Each leg of our desk walker is worked by a thin rod that hangs on a crank pin. I need the piece that joins them. It turns on the pin while the rod tilts between 18° and 29°.

Heights are from the frame deck. The pin is 10.1 mm across up to z 14.4. Below z 8 it flares at 45° to 11.7 mm at z 7.2, which can carry your piece. A deck lies above at z 15, and the end of the gear's axle, 11 mm from the pin's axis, reaches z 6.6. A worm 15 mm across runs past with its axis at z 1.9, 14.5 mm from the pin's axis at the closest. The next leg's pin comes within 20.9 mm, axis to axis, and at the rear gears a wall stands 21.4 mm from the axle's axis.

The rod is 2.6 mm thick and 3.5 mm deep. It has a conical 90° socket in each side, 0.5 mm deep and 1.6 mm across where it runs into a 1.6 mm through hole, on a hinge line 6.7 mm from the pin's axis at z 11.4. Its nose enters a groove in the pin.

The rod pulls with about 6 N. Students will take it apart by hand, so no loose hardware. 120 a year.

A pivot without loose hardware has to be a snap. I make the piece a C-shaped ring round the crank pin, 20 mm across, with its jaws toward the rod. In each jaw stands a conical nib that reaches 0.5 mm deep into the rod's socket, and the rod rocks on the two.

The nib tips are 1.6 mm apart and the rod is 2.6 mm thick, so the jaws spread by 1 mm to let it in. I estimate about 1 % strain, which PLA bears when it bends along its layers. The ring is therefore printed on its underside, dome up. I expect it to let go at about 45 N, well above the 6 N of walking; that needs a test.

The bore is 10.5 mm, a running fit, with a 45° seat below that rests on the pin's flare. The ring is drawn from z 7.0 to 14.2, 0.1 mm above the flare; at rest on it, it clears the axle by 0.3 mm and the deck by 0.9 mm. Its sloping underside clears the worm by 0.5 mm, and its 20 mm leave 0.9 mm to the next leg's ring and 0.4 mm to the wall. Once the rod is in, its nose in the pin's groove keeps the ring from lifting.

The part in FreeCAD (millimetres):

```python
"""Rod retainer. A domed C-ring on the crank pin, with its jaws toward +x. They are spread by 1 mm to let the rod in, and close with a nib in each side of it.
The rod rocks on the nibs, and its nose in the crank's groove keeps the ring on."""

from math import cos, radians, sin
import FreeCAD as App
import Part
from FreeCAD import Vector

HOLE_D = 10.5
RUN_PLAY = 0.4
PIN_D = HOLE_D - RUN_PLAY
END_PLAY = 0.1
CRANK_BEAD = 0.8
CRANK_BEAD_Z = 7.2
RETAINER_D, RETAINER_ROUND, RETAINER_SPAN = 20, 3.8, (7, 14.2)
ROD_PLAY = 0.3
ROD_T = 2.6
ROD_HINGE_X = 6.7
ROD_HINGE_Z = 11.4
NIB_D, NIB_GRIP = 1.3, 0.5  # the conical nibs in the retainer's jaws: across the tip, and how deep they stand in the rod


def polar(length, angle):
    return Vector(length * cos(radians(angle)), 0, length * sin(radians(angle)))


def nib(tip_d, foot):
    """A cone of 90 degrees along z, from its tip in the rod's side out to foot."""
    tip = ROD_T / 2 - NIB_GRIP
    return Part.makeCone(tip_d / 2, tip_d / 2 + foot - tip, foot - tip, Vector(0, 0, tip))


(low, high), bore, jaw = RETAINER_SPAN, HOLE_D / 2, (ROD_T + ROD_PLAY) / 2
centre = Vector(RETAINER_D / 2 - RETAINER_ROUND, 0, high - RETAINER_ROUND)
belly, crown = centre + polar(RETAINER_ROUND, -45), centre + polar(RETAINER_ROUND, 90)
seat = CRANK_BEAD_Z + PIN_D / 2 + CRANK_BEAD + END_PLAY - bore
lip_round = crown.x - bore
lip_centre = Vector(crown.x, 0, high - lip_round)
lip = Vector(bore, 0, high - lip_round)

outside = Part.Arc(belly, centre + polar(RETAINER_ROUND, 22.5), crown).toShape()
rounding = Part.Arc(crown, lip_centre + polar(lip_round, 135), lip).toShape()
inside = Part.makePolygon([
    lip,
    Vector(bore, 0, seat),
    Vector(bore + seat - low, 0, low),
    Vector(belly.x - belly.z + low, 0, low),
    belly,
])
profile = Part.Face(Part.Wire([outside, rounding] + inside.Edges))
retainer = profile.revolve(Vector(0, 0, 0), Vector(0, 0, 1), 360)
retainer = retainer.cut(Part.makeBox(RETAINER_D, 2 * jaw, 2 * high, Vector(0, -jaw, -high)))
nibs = [
    nib(NIB_D, jaw).rotated(Vector(0, 0, 0), Vector(1, 0, 0), way * 90).translated(Vector(ROD_HINGE_X, 0, ROD_HINGE_Z))
    for way in (1, -1)
]
retainer = retainer.multiFuse(nibs).removeSplitter()

result = retainer
Part.show(result)
```
